- At the top of a lifting screw, a bolted stop keeps the nut from running off. When the nut meets the stop, the screw still turns, and the nut's drag could undo the bolt. This part must prevent that.
- Screw tip: 16 mm diameter, 3 mm high, with one flat 6.5 mm from the axis and an M10 thread in its end.
- Above: a loose washer of 28 mm, clamped on the tip by the M10 bolt.
- Nut: comes up from below. Its pocket is 30 mm wide, and the pocket's floor is a ring from 25 mm diameter outwards. That floor must strike this part.
- Load: 3.5 kN upwards, and about 7 N·m of drag.
- Light grease, indoors; 800 a year.

Drag reaches the bolt only if the piece that the nut touches can turn on the screw. So this washer has a D-shaped hole that fits the tip's flat, and it takes the drag itself.

The hole is 16.3 mm wide with its flat 6.65 mm from the axis, which leaves 0.15 mm all round to drop it on. Its thickness is 3 mm, level with the tip, so the bolt clamps the upper washer on both.

The outside is 28 mm. That passes the 30 mm pocket with 1 mm a side and still overlaps the pocket's floor by 1.5 mm all round: 125 mm², or 28 MPa at 3.5 kN. The play lets the washer turn by up to 4° before the end of the flat stops it, so the drag presses on that end alone. Even S355 yields there, until about 1.7 mm of the flat's length bears: 1.8 kN over 5 mm², at 355 MPa. The washer turns on to nearly 7° as it yields, so the dent is up to 0.2 mm deep, and the flat would have to give over 1 mm to slip round, so the washer holds. I choose S355 to keep the dent small. The laser cuts the whole shape in one go. Tumbling takes off the burr, and zinc plating protects it.

CAD program (CadQuery, mm):

```python
"""Lock washer. Keyed to the screw's tip, so that the nut's drag at the upper stop can't undo the stop's screw."""

import cadquery as cq

TIP_D = 16
TIP_FLAT = 6.5
TIP_PLAY = 0.3
LOCK_T = 3
STOP_WASHER_D = 28

tip = (
    cq.Workplane("XY")
    .circle((TIP_D + TIP_PLAY) / 2)
    .extrude(LOCK_T)
    .cut(
        cq.Workplane("XY")
        .box(TIP_D, TIP_D, LOCK_T, centered=(False, True, False))
        .translate((TIP_FLAT + TIP_PLAY / 2, 0, 0))
    )
)

washer = cq.Workplane("XY").circle(STOP_WASHER_D / 2).extrude(LOCK_T).cut(tip)

result = washer
```
